Between the underside of a motor controller's board, beneath its live transistors, and the aluminium cap that cools them, something must carry about 10 W across while keeping the two electrically apart. The cap has a pocket 16.4 × 20.4 mm with 2.5 mm corners and 0.6 mm deep, and the board above is screwed down with its underside 1.2 mm over the pocket's floor. The assembly vibrates with the motor and sees outdoor temperatures; the yearly need is 900.

Board and cap are both fixed by screws, so this piece has to absorb their tolerances as well as conduct. A soft, filled silicone of 3 W/m K does both, and it insulates.

It is cut 1.5 mm thick for a 1.2 mm gap. The board squeezes it by 20 %, which keeps contact on both faces without bending the board much.

The outline is 16 × 20 mm with 2.5 mm corners. It drops into the pocket with 0.2 mm to spare on each side. The pocket holds only the lower 0.6 mm, so the upper half can bulge as it is pressed.

Across the pad, 10 W × 0.0012 / (3 × 0.00032) gives a rise of about 12.5 K. Die cutting from sheet suits a flat piece like this.

CAD program (CadQuery, mm):

```python
"""Thermal pad."""

import cadquery as cq

SINK = (16, 20)
PAD_T = 1.5

result = (
    cq.Workplane("XY")
    .box(SINK[0], SINK[1], PAD_T, centered=(True, True, False))
    .edges("|Z")
    .fillet(2.5)
)
```
